- One sheet of a hybrid stepper's rotor. The sheets are stacked into two cores, each 12.5 mm long, either side of an axial ring magnet, 23 mm outside and 11.2 mm inside.
- The motor makes 200 steps a turn, so the rotor has 50 teeth.
- Stator bore: 26 mm, with teeth at 7.2 degrees pitch. The radial gap is 0.05 mm.
- Shaft seat: 10.96 mm. Its one keyway is 2.04 mm wide, with its floor 5.03 mm from the axis.
- The second core's teeth must stand half a pitch, 3.6 degrees, from the first core's. One sheet must serve both cores.
- The rotor starts and stops at every pick, so its inertia counts.
- 100,000 sheets a year.

At 100,000 a year the sheet comes from a progressive die, in 0.5 mm M400-50A electrical steel, which limits eddy currents.

The useful trick is the tongue. It projects into the 11 mm bore, 2 mm wide, and lies a quarter of a tooth pitch, 1.8 degrees, off the tooth pattern. Turn a core over and its teeth move to the other side of the tongue by the same amount. The two cores then stand half a pitch apart on one straight keyway, with one die.

The finished outside is 25.9 mm, which leaves the 0.05 mm gap. No die holds that through a stack, so the teeth are ground true after bonding. A sheet cut at 25.9 mm would leave nothing to grind, and every hundredth taken off a side would widen the gap by as much. The die therefore cuts the outside at 26.1 mm, 0.1 mm a side for grinding. The gaps between the teeth are 1 mm wide and, once ground, 0.7 mm deep; the die cuts them 0.8 mm deep.

Ten 3.8 mm windows on an 8.7 mm radius take out 113 mm² of steel to lower the inertia. They leave about 1.6 mm between neighbours and 1.65 mm below the tooth gaps.

The part in CadQuery (millimetres):

```python
"""Rotor lamination."""

import cadquery as cq

SHEET = 0.5
STATOR_BORE = 26
TOOTH_GAP, GAP_DEPTH = 1, 0.7
ROTOR_TEETH = 50
TOOTH_PITCH = 360 / ROTOR_TEETH
AIR_GAP = 0.05  # between honed bore and ground rotor; register, bearing seat and the two run-outs take 0.035 of it at most
ROTOR_D = STATOR_BORE - 2 * AIR_GAP  # once ground; the tooth gaps' floors are set from it
GRINDING = 0.1  # stock a side on the teeth, ground off after bonding
ROTOR_BORE = 11
KEY_W, KEY_R = 2, 5.08  # a tongue in the bore, a quarter pitch off the teeth: turned over, the second core lies half a pitch from the first
WINDOWS, WINDOW_D, WINDOW_R = 10, 3.8, 8.7  # holes that lower the inertia
FIRST_GAP = 90 + TOOTH_PITCH / 4  # the tongue lies at +y

gaps = (
    cq.Workplane("XY")
    .polarArray(ROTOR_D / 2 + GAP_DEPTH, FIRST_GAP, 360, ROTOR_TEETH)
    .slot2D(4 * GAP_DEPTH, TOOTH_GAP)
    .extrude(SHEET)
)
windows = (
    cq.Workplane("XY")
    .polarArray(WINDOW_R, 0, 360, WINDOWS)
    .circle(WINDOW_D / 2)
    .extrude(SHEET)
)
tongue = (
    cq.Workplane("XY")
    .center(0, KEY_R + KEY_W / 4)
    .rect(KEY_W, KEY_W / 2)
    .extrude(SHEET)
)

sheet = (
    cq.Workplane("XY")
    .circle(ROTOR_D / 2 + GRINDING)
    .circle(ROTOR_BORE / 2)
    .extrude(SHEET)
    .cut(gaps)
    .cut(windows)
    .union(tongue)
)

result = sheet
```
